- Sets the preload of two matched angular contact bearings, 20 x 32 x 7 mm, in a robot's elbow.
- Datum: the inner end face of the first bearing.
- The outer rings stand against a shoulder in the rotating pulley, nominally 11.5 mm long, with a 30 mm bore. Its true length is measured on each pulley.
- The inner rings must be held apart by that same length, within 0.003 mm. Their end faces run from 20 to 23.8 mm across.
- A fixed 20 mm pin with a 0.5 mm end chamfer is pushed through both bearings last, when nobody can see or reach the spacer.
- A screw then clamps the inner rings with about 4 kN.
- Two a year.

A sleeve of 20.08 mm bore and 23.5 mm outside presses on the inner rings only. With its bore chamfers it bears on 98 mm² at each end, so 4 kN gives 41 MPa; 7075-T6 takes that easily.

No stock length would hit 0.003 mm, because each pulley's shoulder differs a little. The spacer is turned slightly long, then both faces are ground to the length measured on its own pulley plus 0.005 mm, within 0.002 mm. The screw takes up the extra: 4 kN on the sleeve's 117 mm² shortens the 10 mm outside the collar by 0.005 mm (7075, 71 GPa), which alone would overrun the 0.003 mm. A quarter more or less pull in the screw shifts this by 0.001 mm. Once clamped, the bearings get the preload they were matched for.

The blind assembly decides the rest. A plain sleeve would drop to the bottom of the 30 mm bore and block the pin. I leave a collar on it, 29.6 mm across and 1.5 mm wide, which keeps the sleeve within 0.2 mm of centre. The pin's 0.5 mm chamfer finds the hole from there. In use the pulley turns round the collar without touching it.

CAD program (build123d, mm):

```python
"""Bearing spacer. Its faces are ground to the measured length of the pulley's shoulder plus 0.005, within 0.002. The clamping screw shortens it by that 0.005, so that the matched bearings get the light preload they are sold with."""

from math import hypot
from build123d import *

LEAD = 0.3  # chamfer at both ends of the bore
SLIP = 0.04
ELBOW_BEARING, ELBOW_BEARING_Y = (20, 32, 7), (-23, -4.5)  # two 71804, back to back
ELBOW_BOSS_D = 23.5


def broken(corners):
    """A turned outline from corners (r, z) or (r, z, chamfer)."""
    points = []
    for before, (r, z, *size), after in zip(corners[-1:] + corners, corners, corners[1:] + corners[:1]):
        for other in (before, after) if size else ():
            step = size[0] / hypot(other[0] - r, other[1] - z)
            points.append((r + (other[0] - r) * step, z + (other[1] - z) * step))
        if not size:
            points.append((r, z))
    return points


def section(corners):
    """Half of a round piece, as a sketch to revolve about Z."""
    with BuildSketch(Plane.XZ) as half:
        with BuildLine():
            Polyline(broken(corners), close=True)
        make_face()
    return half.sketch


PULLEY_L = ELBOW_BEARING_Y[1] - ELBOW_BEARING_Y[0] + ELBOW_BEARING[2]
ELBOW_SHOULDER_R = 15
SPACER_L, SPACER_COLLAR = PULLEY_L - 2 * ELBOW_BEARING[2], (ELBOW_SHOULDER_R - 0.2, 5, 6.5)  # the collar keeps it in line for the pin: radius, from, to
SPACER = [(ELBOW_BEARING[0] / 2 + SLIP, 0, LEAD), (ELBOW_BOSS_D / 2, 0), (ELBOW_BOSS_D / 2, SPACER_COLLAR[1]), SPACER_COLLAR[:2], SPACER_COLLAR[::2], (ELBOW_BOSS_D / 2, SPACER_COLLAR[2]),
          (ELBOW_BOSS_D / 2, SPACER_L), (ELBOW_BEARING[0] / 2 + SLIP, SPACER_L, LEAD)]

with BuildPart() as part:
    revolve(section(SPACER), Axis.Z)

result = part.part
```
